This shaft carries the rotor of a 90 mm servo motor that runs to 3,000 rpm and peaks at 14.4 N m. Positions count from the mounting face, positive toward the gear. The gear, with a 19 mm bore and a 6 mm keyway, is drawn against the shaft's end at +45 by an M6 bolt. A lip seal for 20 mm runs at −8.5 to −3.5. The front bearing has a 20 mm bore, −21 to −9, and the rear one a 15 mm bore, −126 to −115. The rotor, with a 26 mm bore, sits from −99 to −37 and is fitted from behind. An 8 N m brake hub, with a 13 mm bore and a 5 mm key, lies at −175 to −156. The encoder's hub, with a 10 mm bore 11 mm deep, is drawn against the shaft's end at −199 by an M4 screw. Yearly: 300.

All seats must share one axis, so the shaft is turned from C45 in one piece, 244 mm long, and its seats are ground. Diameters fall toward both ends from a 32 mm collar at −37 to −25. The rotor is pressed on from behind until it meets that collar.

A 25.5 mm step locates the front bearing and a 21 mm step the rear one. Both seats are 0.01 mm oversize, and the rotor's is 0.03 mm. The 20 mm diameter runs on to +2.5, so the seal has a ground track. Untreated C45, at about 20 HRC, would wear under the lip, so the track is induction-hardened to at least 45 HRC before it is ground. The step down to the nose is only 0.5 mm high, but a sharp corner there could cut the lip as the seal slides on from the nose. A polished lead-in of 19°, 1.5 mm long, therefore leads from the nose's diameter at +4 up to the track.

Strength isn't critical. The brake's 8 N m passes a 13 mm section with a 3 mm keyway. Taken as a 10 mm bar, that sees 41 MPa. The nose keyway is 28 mm long and 3.5 mm deep. An M6 thread in the nose, 16 mm deep, and an M4 thread in the rear end, 12 mm deep, hold gear and encoder.

CAD program (CadQuery, mm):

```python
"""Small motor shaft."""

import cadquery as cq

SLIDING = 0.02
SNUG = 0.01
LEAD = 0.3  # lead-in chamfer
PITCH = {4: 0.7, 6: 1}
CORE = {4: 3.3, 6: 5}
SPIGOT_H = 4
SHOULDER_H = 4
SEAL_LEAD = 1.5  # length of the polished lead-in, over which the seal's lip slides on from the nose
ENCODER_BORE = 10
ENCODER_SEAT = 12

# z runs out along the shaft from the mounting face
flange = 17
frame = 102
end_turns = 12
shaft_d, shaft_l = 19, 45
key = (6, 28, 3.5)  # width, length, depth in the shaft
front_bore = 20
rear_bore, rear_width = 15, 11
core = 26  # the rotor's seat
brake_l = 32
brake_key = (5, 18, 3)
floor = 36  # the brake's floor in the shield
draw = (6, 13)  # the bolt that draws a gear onto the shaft, and how far it enters

joint = -flange - frame
front, rear = -flange - SPIGOT_H, joint + SPIGOT_H
encoder_z = joint - floor - brake_l
start = encoder_z - ENCODER_SEAT
brake_shaft_d, brake_shaft_l = rear_bore - 2, brake_l - 12


def shrunk(d):
    """The rotor's seat: 0.12% over the rotor's bore, for a press fit."""
    return round(1.0012 * d, 2)


def shaft_profile():
    """The seal's track, hardened to at least 45 HRC before it is ground, ends in a lead-in instead of a sharp corner."""
    # Seats of encoder, brake hub, rear bearing, rotor, front bearing and gear, with the shoulders between.
    steps = [
        (ENCODER_BORE - SLIDING, encoder_z + 1),
        (brake_shaft_d + SNUG, rear - rear_width - 1),
        (rear_bore + SNUG, rear),
        (rear_bore + 6, rear + end_turns),
        (shrunk(core), front - end_turns - 4),
        (core + 6, front - 4),
        (front_bore + 5.5, front),
        (front_bore + SNUG, SHOULDER_H - SEAL_LEAD),
    ]
    profile = [(0, start)]
    below, bottom = 0, start
    for k, (d, top) in enumerate(steps):
        r = d / 2
        above = steps[k + 1][0] if k + 1 < len(steps) else d
        profile += [(r - LEAD, bottom), (r, bottom + LEAD)] if d > below else [(r, bottom)]
        profile += [(r, top - LEAD), (r - LEAD, top)] if d > above else [(r, top)]
        below, bottom = d, top
    nose = (shaft_d - SLIDING) / 2
    return profile + [(nose, SHOULDER_H), (nose, shaft_l - LEAD), (nose - LEAD, shaft_l), (0, shaft_l)]


def turn(profile):
    """Revolves a profile (r, z) about z."""
    return cq.Workplane("XZ").polyline(profile).close().revolve(360, (0, 0, 0), (0, 1, 0))


def tapped(size, depth):
    """A tapped hole, down from the origin."""
    r, drilled = CORE[size] / 2, depth + 3 * PITCH[size]
    return turn([(0, 0), (0, -drilled - 0.6 * r), (r, -drilled), (r, -depth), (size / 2, -depth), (size / 2, 0)])


def keyway(d, z, width, length, depth):
    plane = cq.Plane(origin=(d / 2, 0, z), xDir=(0, 0, 1), normal=(1, 0, 0))
    return cq.Workplane(plane).slot2D(length, width).extrude(-depth)


# Takes the screw that draws the encoder's hub onto the rear end.
shaft_thread = tapped(4, 12).rotate((0, 0, 0), (1, 0, 0), 180).translate((0, 0, start))

# Takes the draw bolt.
nose_thread = tapped(draw[0], draw[1] + 3).translate((0, 0, shaft_l))

result = (
    turn(shaft_profile())
    .cut(keyway(shaft_d, shaft_l - 5 - key[1] / 2, *key))
    .cut(keyway(brake_shaft_d, joint - floor - (1 + brake_shaft_l) / 2, *brake_key))
    .cut(shaft_thread)
    .cut(nose_thread)
)
```
